Design the fixed ring gear of a robot joint's 6:1 output stage, whose sun has 13 teeth. Three planets of module 0.7, with 26 teeth, +0.05 shift and a 19.6 mm tip diameter, run 14 mm off the axis. Taking the face against the bearing cap as zero, they lie from 2.25 to 12.25 mm, and the housing's face is at 14.5. Two bearings of 50 mm outside diameter reach in from the ends, to 2 mm and from 12.5 mm, and this part must centre them without touching their faces. Eight M2.5 screws pass through on a 55 mm circle, the first at 22.5°; two 2.5 mm dowels stand 5 mm out of the housing on the same circle at 0 and 180°. A link with a 60 mm bore slides over the outside. Peak reaction is 46.6 N m, in grease, for 1,500 joints a year.

A 6:1 stage with a fixed ring needs 5 × 13 = 65 teeth. I turn the ring from 42CrMo4 tube at the full 60 mm, so that it serves as the joint's wall too. The teeth are broached, which works because both 50 mm bearing seats are wider than the 48.1 mm root circle and let the broach pass. The tube is quenched and tempered before broaching, and the finished teeth are gas nitrided, which hardly moves them; induction hardening would go right through teeth 1.5 mm high and warp the ring, and the flanks are not ground afterwards. Seats and faces are ground last. The teeth run from 2.2 to 12.3 mm, so each bearing keeps 0.2 mm from the shoulder and the ring cannot disturb its end play. The 2.7 mm screw holes leave 2.1 mm to the tooth roots and 1.15 mm to the outside. Two dowel holes, 0.03 mm loose and 6 mm deep, carry the torque without relying on friction: 46.6 / (2 × 0.0275) = 850 N each.

CAD program (CadQuery, mm):

```python
"""Output ring."""

from math import acos, cos, degrees, pi, radians, sin, tan
import cadquery as cq

EDGE = 0.3  # lead-in and edge chamfer
DOWEL_PLAY = 0.03  # in the piece that is set on the dowels
CLEARANCE = {2: 2.2, 2.5: 2.7, 4: 4.3}  # ISO 273 fine
MOUTH = 0.2  # countersink at tapped and reamed holes
DRILL_POINT = 118
RING_AT = 7.5
LUGS_AT = 22
BAND_D = 60


class Bearing:
    def __init__(self, bore, outside, width):
        self.bore = bore
        self.outside = outside
        self.width = width


OUTPUT_BEARING = Bearing(40, 50, 6)  # 6708-2RS; C3, as the aluminium flange grows in it when warm
OUTPUT_NEEDLES = Bearing(5, 8, 10)  # K5x8x10
SHIM_T = 0.2  # DIN 988 thrust washers and shim
PLANET_FLOAT = 0.1


class Gear:
    def __init__(self, module, teeth, shift, tip_d, thinning):
        self.module = module
        self.teeth = teeth
        self.shift = shift
        self.tip_d = tip_d
        self.thinning = thinning  # off each tooth


PRESSURE_ANGLE = 20
OUTPUT_THINNING = 0.016
OUTPUT_RING = Gear(0.7, 65, 0.6, 45, OUTPUT_THINNING)
FLANGE_L = 9.5
LUGS = 8
LUG_ANGLE = 180 / LUGS
CAP_SCREW = 2.5
CAP_SCREW_R = 27.5
OUTPUT_POST_L = OUTPUT_NEEDLES.width + 2 * SHIM_T + PLANET_FLOAT
REAR_BEARING_AT = FLANGE_L + OUTPUT_POST_L
RING_L = LUGS_AT - RING_AT
RING_SHOULDER_GAP = 0.2  # the bearings centre the ring; only cap, spacer and shim set their end play
DOWEL_D, DOWEL_L, RING_DOWELS, DOWEL_ROOM = 2.5, 10, 2, 1


def polar(r, angle):
    return r * cos(radians(angle)), r * sin(radians(angle))


def spaced(count, first=0):
    return [first + k * 360 / count for k in range(count)]


def half_section(outside, inside):
    """The (radius, z) points round a turned shape, with its chamfers cut."""
    corners = outside + inside[::-1]
    points = []
    for k, (d, z, *chamfer_size) in enumerate(corners):
        here = cq.Vector(d / 2, z)
        for d2, z2, *_ in (corners[k - 1], corners[(k + 1) % len(corners)]) if chamfer_size else ():
            point = here + (cq.Vector(d2 / 2, z2) - here).normalized() * chamfer_size[0]
            points.append((point.x, point.y))
        if not chamfer_size:
            points.append((d / 2, z))
    return points


def turned(outside, inside):
    return (
        cq.Workplane("XZ")
        .polyline(half_section(outside, inside))
        .close()
        .revolve(360, (0, 0, 0), (0, 1, 0))
    )


def drill_tip(d):
    return d / 2 / tan(radians(DRILL_POINT / 2))


def bored(d, depth, core=None):
    """The room of a countersunk hole from z = 0 toward +z; core is the drilled hole that goes on under it."""
    corners = [(d + 2 * MOUTH, 0), (d, MOUTH), (d, depth)]
    end = depth
    if core:
        corners += [(core[0], depth), core]
        end = core[1] + drill_tip(core[0])
    return turned(corners, [(0, 0), (0, end)])


def root_d(gear, internal=False):
    return gear.module * (gear.teeth + 2 * gear.shift + (2.5 if internal else -2.5))


def tooth_form(gear, inner_d, outer_d, thinning, steps=4):
    """One involute flank as (radius, angle off the tooth's middle); root and crest are rounded beyond its ends."""
    alpha = radians(PRESSURE_ANGLE)
    base = gear.module * gear.teeth / 2 * cos(alpha)
    half = (pi / 2 + 2 * gear.shift * tan(alpha) - thinning / gear.module) / gear.teeth + tan(alpha) - alpha
    first, last = max(base, inner_d / 2 + 0.2 * gear.module), outer_d / 2 - 0.2 * gear.module
    radii = [first + (last - first) * (k / steps) ** 1.5 for k in range(steps + 1)]
    return [(r, degrees(half - tan(acos(base / r)) + acos(base / r))) for r in radii]


def toothed(gear, inner_d, outer_d, thinning):
    """A toothed outline with one tooth on +x."""
    flank = tooth_form(gear, inner_d, outer_d, thinning)
    (low, wide), (high, narrow), step = flank[0], flank[-1], 360 / gear.teeth
    outline = cq.Workplane("XY").moveTo(*polar(low, -wide))
    for a in spaced(gear.teeth):
        outline = (
            outline.spline([polar(r, a - off) for r, off in flank[1:]], includeCurrent=True)
            .threePointArc(polar(outer_d / 2, a), polar(high, a + narrow))
            .spline([polar(r, a + off) for r, off in flank[-2::-1]], includeCurrent=True)
            .threePointArc(polar(inner_d / 2, a + step / 2), polar(low, a + step - wide))
        )
    return outline.close()


def inner_teeth(gear):
    """What the broach takes from a ring; the ring's bore forms the tips."""
    return gear, gear.tip_d - gear.module / 2, root_d(gear, internal=True), -gear.thinning


DOWEL_ANGLES = spaced(RING_DOWELS)
RING_TEETH_FROM, RING_TEETH_TO = FLANGE_L + RING_SHOULDER_GAP - RING_AT, REAR_BEARING_AT - RING_SHOULDER_GAP - RING_AT
RING = (
    [(BAND_D, 0, EDGE), (BAND_D, RING_L, EDGE)],
    [(OUTPUT_BEARING.outside, 0, EDGE), (OUTPUT_BEARING.outside, RING_TEETH_FROM), (OUTPUT_RING.tip_d, RING_TEETH_FROM, EDGE),
     (OUTPUT_RING.tip_d, RING_TEETH_TO, EDGE), (OUTPUT_BEARING.outside, RING_TEETH_TO), (OUTPUT_BEARING.outside, RING_L, 0.2)],
)
RING_DOWEL_DEPTH = DOWEL_L / 2 + DOWEL_ROOM
RING_DOWEL_CORE = DOWEL_D - 0.2, RING_DOWEL_DEPTH + 0.1

screw_holes = (
    cq.Workplane("XY")
    .polarArray(CAP_SCREW_R, LUG_ANGLE, 360, LUGS)
    .circle(CLEARANCE[CAP_SCREW] / 2)
    .extrude(RING_L)
)
dowel_hole = bored(DOWEL_D + DOWEL_PLAY, RING_DOWEL_DEPTH, RING_DOWEL_CORE).rotate((0, 0, 0), (1, 0, 0), 180)

ring = turned(*RING).cut(toothed(*inner_teeth(OUTPUT_RING)).extrude(RING_L)).cut(screw_holes)
for angle in DOWEL_ANGLES:
    ring = ring.cut(dowel_hole.translate((*polar(CAP_SCREW_R, angle), RING_L)))

result = ring
```
